Design the beam that carries the front edge of the robot's deck. One a year.

Measure from its left end, which is flush with the frame's side. The deck lies on top and is bolted down with M5 at 50.8, 215.9 and 431.8. At 349.25 another M5 screw passes down through deck and beam into a round post that stands under the beam. A 25.4 mm square post carries the left end, with its axis at 12.7. A riveted gusset joins the two on the rear face, with 4.8 mm rivets at 38.1 and 63.5, at mid-height. The deck's underside is 25.4 mm above the tops of both posts.

When the robot drops off its cart, about 280 N presses down between the two posts. Mass is tight. Students will tighten the bolts by feel.

The height is given as 25.4 mm, so I use 25.4 mm square 6061 tube with a 1.6 mm wall, a light section that takes rivets. It is sawn to 457.2 mm, which leaves 25 mm beyond the last bolt, and drilled in a jig.

Between the posts the span is 336 mm. The drop gives 280 × 336 / 4 = 23.5 N·m. At the holes near mid-span about 800 mm³ of section modulus is left, so the stress is 30 MPa, far below yield.

The thin walls are the real risk, since a hard-pulled bolt would crush them. So each bolt's upper hole is opened to 10.2 mm for a sleeve that stands on the lower wall and carries the clamping force. The lower hole stays at 5.1 mm.

The sides have a row of 5.1 mm holes every 25.4 mm, and the gusset's rivets use two of them.

The model, in CadQuery:

```python
"""Front beam."""

import cadquery as cq

TUBE = 25.4
TUBE_WALL = 1.6
PITCH = 12.7  # hole pitch of the tubes
RIVET_HOLE = 5.1
CRUSH_HOLE = 10.2
HALF = 349.25  # half the frame, 27.5 inch square
FRONT_BEAM_L = 457.2
INDEXER = (0, 38.1)


def drilled_tube(length, down, across, sleeved):
    """Tube along x from 0, TUBE wide in y; holes at these stations through its top and bottom, and through its sides.
    sleeved: stations whose top hole takes a crush sleeve."""
    tube = (
        cq.Workplane("YZ")
        .rect(TUBE, TUBE)
        .rect(TUBE - 2 * TUBE_WALL, TUBE - 2 * TUBE_WALL)
        .extrude(length)
    )
    for plane, xs in (("XY", down), ("XZ", across)):
        holes = (
            cq.Workplane(plane)
            .pushPoints([(x, 0) for x in xs])
            .circle(RIVET_HOLE / 2)
            .extrude(TUBE, both=True)
        )
        tube = tube.cut(holes)
    sleeve_holes = (
        cq.Workplane("XY", origin=(0, 0, TUBE / 2))
        .pushPoints([(x, 0) for x in sleeved])
        .circle(CRUSH_HOLE / 2)
        .extrude(-2 * TUBE_WALL)
    )
    return tube.cut(sleeve_holes)


def stations(length, pitch=PITCH):
    return [PITCH + k * pitch for k in range(int((length - 1.5 * PITCH) / pitch) + 1)]


DECK_BOLTS = [(-298.45, INDEXER[1]), (-133.35, INDEXER[1]), (82.55, INDEXER[1])]
BEAM_BOLTS = [*DECK_BOLTS, INDEXER]


def make_front_beam():
    bolts = [HALF + x for x, y in BEAM_BOLTS]
    return drilled_tube(FRONT_BEAM_L, down=bolts, across=stations(FRONT_BEAM_L, TUBE), sleeved=bolts)


result = make_front_beam()
```
